Wanted: the hub of a pulley that guides thin diamond wire at up to 1000 m/min and reverses several times a minute. The wire itself has to speed the pulley up and slow it down, so every gram far from the axis costs us wire.

All sizes are from the plane in which the wire runs. A polyurethane tyre is cast round the hub; it is 10 mm wide, centred on that plane, with a 106 mm inside diameter, and the wire runs on it at 120 mm. Inside sits a matched pair of sealed ball bearings, 28 mm outside and 16 mm wide together, also centred. They stand on a fixed post that is 16 mm across behind them and widens to 24 mm from 12 mm behind the plane. The front is open. The wire pulls with 64 N at most, square to the axis. Coolant mist and grit are about. 240 a year.

At 1000 m/min on 120 mm this turns at about 2,650 rpm, and 64 N is a small load. Low inertia and true running therefore decide the shape. I turn it from 6061 bar and balance it.

The rim is 106 mm across and 10 mm wide, as the tyre needs. Between 42 and 100 mm diameter both faces are cut back to a 5 mm web, and six 12 mm holes go through it. That removes about 95 g and leaves some 140 g.

The bearing seat is 27.98 mm, a light press for the 28 mm rings. They stand against a shoulder with a 24 mm bore, which clears the post, and a circlip groove in front keeps them in. The 38 mm boss round the seat ends 10 mm behind the wire's plane, 2 mm short of where the post widens.

CAD program (build123d, mm):

```python
"""Pulley hub."""

import math
from build123d import *

SIDES = {-1: "left", 1: "right"}
PULLEY_R = 60
LEAD_R = 40
RIM_WIDE = 10
RIM_DEEP = 7
HUB_BOSS, HUB_WEB, HUB_SEAT_D, HUB_CLIP = 38, 5, 27.98, (29.4, (8, 9.3))  # seat 28 P7, groove to DIN 472
HUB_HOLE = {PULLEY_R: 12, LEAD_R: 6}
PULLEY_BEARING = 8
CUT = Mode.SUBTRACT


def polar(r, angle):
    return r * math.cos(math.radians(angle)), r * math.sin(math.radians(angle))


def circle_of(pcd, count, start=0):
    return [polar(pcd / 2, start + 360 * k / count) for k in range(count)]


def rounds(points, d, z0, z1, place=Location(), mode=Mode.ADD):
    with Locations(*[place * Pos(u, v, (z0 + z1) / 2) for u, v in points]):
        Cylinder(d / 2, abs(z1 - z0), mode=mode)


def holes(points, d, z0, z1, place=Location()):
    rounds(points, d, z0, z1, place, CUT)


def turned(*profile, mode=Mode.ADD):
    """Revolves an outline of (diameter, z) or (diameter, z, corner radius) about z."""
    revolve(Plane.XZ * outline([(d / 2, *rest) for d, *rest in profile]), Axis.Z, mode=mode)


def groove(root, crest, span):
    turned((root, span[0]), (crest, span[0]), (crest, span[1]), (root, span[1]), mode=CUT)


def outline(points):
    """A sketch through (u, v) or (u, v, corner radius)."""
    flat = [p[:2] for p in points]
    if sum(a[0] * b[1] - a[1] * b[0] for a, b in zip(flat, flat[1:] + flat[:1])) < 0:
        flat.reverse()
    with BuildSketch() as sketch:
        Polygon(*flat, align=None)
        for u, v, r in (p for p in points if len(p) == 3):
            fillet(sketch.vertices().sort_by_distance((u, v, 0))[0], r)
    return sketch.sketch


def hub_recess(r):
    """From and to which diameter both faces are thinned to the web."""
    return HUB_BOSS + 4, 2 * (r - RIM_DEEP) - 6


r = PULLEY_R

seat, half = 2 * (r - RIM_DEEP), RIM_WIDE / 2
with BuildPart() as hub:
    turned((24, -10), (HUB_BOSS, -10), (HUB_BOSS, -half, 1), (seat, -half), (seat, half), (HUB_BOSS, half, 1), (HUB_BOSS, 11), (28.6, 11), (HUB_SEAT_D, 10.4),
           (HUB_SEAT_D, -PULLEY_BEARING), (24, -PULLEY_BEARING))
    groove(HUB_CLIP[0], 24, HUB_CLIP[1])
    for side in SIDES:
        groove(*hub_recess(r), (side * HUB_WEB / 2, side * half))
    holes(circle_of(sum(hub_recess(r)) / 2, 6), HUB_HOLE[r], -half, half)

result = hub.part
```
